Please design the propeller for the two side motors of a 70 g toy quadcopter. It turns clockwise seen from above and blows down. It should lift 17.5 g in a hover and 30 g at 27,500 rpm, where the motor gives 1.5 mN·m.

Heights are from the top face of the motor's pod. A plain steel shaft, 1.0 mm across, ends at 5.8 mm. The pod is 10.4 mm across. Spokes around it rise to 0.7 mm at the guard ring, whose inner radius is 30 mm; leave at least 2 mm to the ring and 1 mm to the pod.

It will strike fingers and furniture. Owners replace it by hand, and assemblers must not confuse it with the aircraft's other propellers: its mount is marked with one raised dot. Each aircraft has two, which makes 200,000 a year.

The ring's 30 mm radius less a working gap gives a 55 mm propeller, with 2.5 mm left at the tips. I mould it in PP, which is light and gives way when it strikes something.

At full speed the tips run at 0.0275 m × 2,880 rad/s = 79 m/s. An even blade would then see about 900 × 79² / 2 = 2.8 MPa at its root, far below what PP bears.

There are two blades, twisted from 40° near the hub to 9° at the tip, because the inner part moves more slowly. The chord is widest, 9.7 mm, at 17 mm radius. The blade's back swells into the hub, where it bends most.

The hub is 5.2 mm across. Its blind bore, 0.95 mm, grips the shaft by a press fit. The shaft stops on the bore's floor after 4.5 mm, which sets the gap to the pod at 1.3 mm without a gauge. One raised dot under each blade matches the mount.

The model, in CadQuery:

```python
"""Side propeller. The hub's lower end lies at z = 0, which is 1.3 above the pod's top face."""

from math import cos, radians, sin, tan
import cadquery as cq

ROUND_DRAFT = tan(radians(1))
SHAFT_D = 1
SHAFT_LENGTH = 6.7
POD_LIP = 0.9
HUB_D, HUB_LENGTH, HUB_GAP, HUB_BORE, BLADE_LEVEL = 5.2, 8.5, 1.3, SHAFT_D - 0.05, 5
BLADE = [  # radius, chord, angle, thickness
    (1.2, 4.6, 50, 1.4), (3, 5.6, 40, 1.3), (6, 7.1, 27, 1.1), (11, 8.9, 18, 1), (17, 9.7, 13, 0.95), (22, 8.9, 11, 0.9),
    (25.5, 6.4, 9.5, 0.85), (27, 3.5, 9, 0.75), (27.5, 1, 9, 0.6)]
BLADE_EDGE, BLADE_BLEND, BLEND_REACH = 0.5, 0.6, (2.2, 4.5)  # the blade's back swells into the hub between these radii
HUB_HOLE, HUB_FLOOR = 1.2, 1.2  # the hole in the hub's tip, and the floor on which the shaft stops
DOT_D, DOT_HEIGHT = 0.9, 0.25  # one dot on the side propellers and their mounts, two at the tail, three at the nose
CW = -1


def faired(rows, x):
    """The row at x on smooth curves that pass through the rows and never overshoot them."""
    xs = [row[0] for row in rows]
    k = min(max(sum(v <= x for v in xs), 1), len(xs) - 1)
    step = xs[k] - xs[k - 1]
    t = (x - xs[k - 1]) / step
    out = []
    for column in list(zip(*rows))[1:]:
        rates = [(b - a) / (v - u) for a, b, u, v in zip(column, column[1:], xs, xs[1:])]
        slopes = [rates[0], *(2 * p * q / (p + q) if p * q > 0 else 0 for p, q in zip(rates, rates[1:])), rates[-1]]
        out.append((1 - t) ** 2 * ((1 + 2 * t) * column[k - 1] + t * step * slopes[k - 1]) + t * t * ((3 - 2 * t) * column[k] + (t - 1) * step * slopes[k]))
    return out


def turned(points):
    """A ring or body about z, from its (r, z) points."""
    return cq.Workplane("XZ").polyline(points).close().revolve(360, (0, 0), (0, 1))


def post(x, y, d, z0, z1, draft=ROUND_DRAFT):
    """A pin or boss, `d` across at z0, that widens toward z1 by its draft."""
    high = z1 - z0
    return cq.Solid.makeCone(d / 2, d / 2 + draft * high, high, cq.Vector(x, y, z0), cq.Vector(0, 0, 1))


BLADE_STATIONS = (1.2, 2.2, 2.8, 3.5, 4.5, 6, 8, 10.5, 13, 15.5, 18, 20.5, 22.5, 24.2, 25.5, 26.4, 27, 27.35, 27.5)


def chord_line(radius):
    """Half the chord as (y, z) toward the leading edge of a counter-clockwise blade, and the blade's thickness."""
    chord, angle, thick = faired(BLADE, radius)
    return chord / 2 * cos(radians(angle)), chord / 2 * sin(radians(angle)), thick / cos(radians(angle))


hand = CW
level = BLADE_LEVEL
depth = SHAFT_LENGTH - POD_LIP - HUB_GAP

r, edge = HUB_D / 2, BLADE_EDGE / 2
sections = []
for radius in BLADE_STATIONS:
    y, z, thick = chord_line(radius)
    y *= hand
    back = level + BLADE_BLEND * min(max((BLEND_REACH[1] - radius) / (BLEND_REACH[1] - BLEND_REACH[0]), 0), 1) ** 2
    sections.append(
        cq.Workplane("YZ", origin=(radius, 0, 0))
        .moveTo(-y, level - z - edge)
        .lineTo(y, level + z - edge)
        .lineTo(y, back + z + edge)
        .threePointArc((0, back + thick - edge), (-y, back - z + edge))
        .close()
        .val()
    )
dot = post(7, 0, DOT_D - 0.2, level - edge - DOT_HEIGHT, level - edge + 0.3, 0.25)
blade = cq.Workplane(obj=cq.Solid.makeLoft(sections)).union(dot)

hub = turned([(0, 0), (r - 0.1, 0), (r, level), (r - 0.06, HUB_LENGTH), (0, HUB_LENGTH)])
hub = hub.faces(">Z").edges().fillet(1.2)
hub = hub.faces("<Z").edges().fillet(0.4)
bore = turned([(0, 0), (HUB_BORE / 2 + 0.25, 0), (HUB_BORE / 2, 0.4), (HUB_BORE / 2, depth), (0, depth)])

result = (
    hub.union(blade)
    .union(blade.rotate((0, 0, 0), (0, 0, 1), 180))
    .cut(bore)
    .cut(post(0, 0, HUB_HOLE, depth + HUB_FLOOR, HUB_LENGTH + 1))
)
```
